This part joins a hydraulic cylinder's rod to the eye at its end. Five cylinders on each arm use it, so 200 are needed a year.

- Rod: 50 mm, carbon steel C45, chromed, ending in a spigot 29.9 mm in diameter and 12 long.
- Eye: structural steel, with a flat foot of 40 × 50 mm, square to the rod's axis and centred on it.
- Distance from the rod's shoulder to the eye's foot: 45 mm.
- Loads along the axis: up to 75 kN of push in work. Rarely, 226 kN of pull on one of the five, when the folded arm is pressed on the ground.
- With the cylinder closed, the part stops 15 mm from a face with a ring of M8 socket screws, whose heads stand 8 mm out of it and come in to a radius of 44.5 mm. A key must still reach them past the part.
- Outdoors.

The part has to give both joints a ledge to weld on, since the rod is round and the eye's foot is a rectangle. A turned disc of S355 does that. It welds readily to the eye, but the rod's C45 hardens and can crack beside the weld. So the chrome comes off the last 12 mm of the 50 mm diameter, before the shoulder, which never reach the cylinder's seals, and the joint is preheated to about 200 °C, welded with a low-hydrogen filler and left to cool slowly.

The foot's corners lie 32 mm from the axis. A diameter of 68 mm just covers them, so the eye's fillet thins out at the corners. It stays 10.5 mm inside the screw heads, so a key passes. Round the 50 mm rod it leaves a ledge of 9 mm, less a 1 mm chamfer, which takes a fillet with a leg of 8 mm. At 226 kN that fillet carries about 226,000 / (π × 55.7 × 5.66) = 228 MPa. The eye's fillet carries more. Its leg shrinks from 8 mm to little over 1 mm at the corners, and EN 1993-1-8 asks for a throat of at least 3 mm. Only 151 mm of the foot's 180 mm of edge has that, with an average throat of 5.14 mm: 226,000 / (151 × 5.14) = 291 MPa. By the standard's directional method that counts as √2 × 291 = 412 MPa, barely under 470 / (0.9 × 1.25) = 418 MPa for S355. Both are high, but the load is rare, and both welds deserve inspection.

A socket 30 mm in diameter centres the rod before welding. It is 13 mm deep for the 12 mm spigot, so the rod seats on its shoulder. The remaining 32 mm stays solid.

The part in build123d (millimetres):

```python
"""Neck 80."""

from collections import namedtuple
from functools import cache
from build123d import *

Size = namedtuple("Size", "name bore rod tube cap collar flats ports circle screws screw eye cap_l spigot pocket collar_l socket nose throat flange piston seat nut neck out cord")
LARGE = Size("80", 80, 50, 100, 112, 122, (50, 57), (26, 44), 102, 12, 8, 70, 58, 6, (68, 44), 95, 34, 18, 84, 15, 50, 32, 30, (68, 45), 15, 4)
ROD_SPIGOT = (30, 12)
Round = namedtuple("Round", "outside inside grooves grooves_in coves", defaults=((), (), (), ()))


def stepped(z, *steps, edge=0.5, bore=False):
    """The (d, z) of a shaft or bore made of steps (d, length), with every sharp corner chamfered."""
    points, sign = [], -1 if bore else 1
    for k, (d, length) in enumerate(steps):
        sharp = [d and (not 0 <= n < len(steps) or sign * (d - steps[n][0]) >= 4 * edge) for n in (k - 1, k + 1)]
        points += [(d - 2 * edge * sign, z), (d, z + edge)] if sharp[0] else [(d, z)]
        z += length
        points += [(d, z - edge), (d - 2 * edge * sign, z)] if sharp[1] else [(d, z)]
    return points


def bored(z, *steps, edge=0.5):
    return stepped(z, *steps, edge=edge, bore=True)


def turned(shape):
    z0, z1, big = shape.outside[0][1], shape.outside[-1][1], max(d for d, _ in shape.outside)
    with BuildPart() as part:
        with BuildSketch(Plane.XZ):
            Polygon(*[(d / 2, z) for d, z in shape.outside], (0, z1), (0, z0), align=None)
            if shape.inside:
                hollow = [(d / 2, z) for d, z in shape.inside if d]
                Polygon(*hollow, (0, hollow[-1][1]), (0, hollow[0][1]), align=None, mode=Mode.SUBTRACT)
            for d, z, width in shape.grooves:
                with Locations((d / 2, z)):
                    Rectangle(big, width, align=Align.MIN, mode=Mode.SUBTRACT)
            for d, z, width in shape.grooves_in:
                with Locations((0, z)):
                    Rectangle(d / 2, width, align=Align.MIN, mode=Mode.SUBTRACT)
            for d, z, radius in shape.coves:
                with Locations((d / 2, z)):
                    SlotOverall(big, 2 * radius, align=(Align.MIN, Align.CENTER), mode=Mode.SUBTRACT)
        revolve(axis=Axis.Z)
    return part.part


def neck_shape(s):
    return Round(stepped(0, s.neck, edge=1), bored(0, (ROD_SPIGOT[0], ROD_SPIGOT[1] + 1), (0, s.neck[1] - ROD_SPIGOT[1] - 1)))


@cache
def make_neck_80():
    return turned(neck_shape(LARGE))


result = make_neck_80()
```
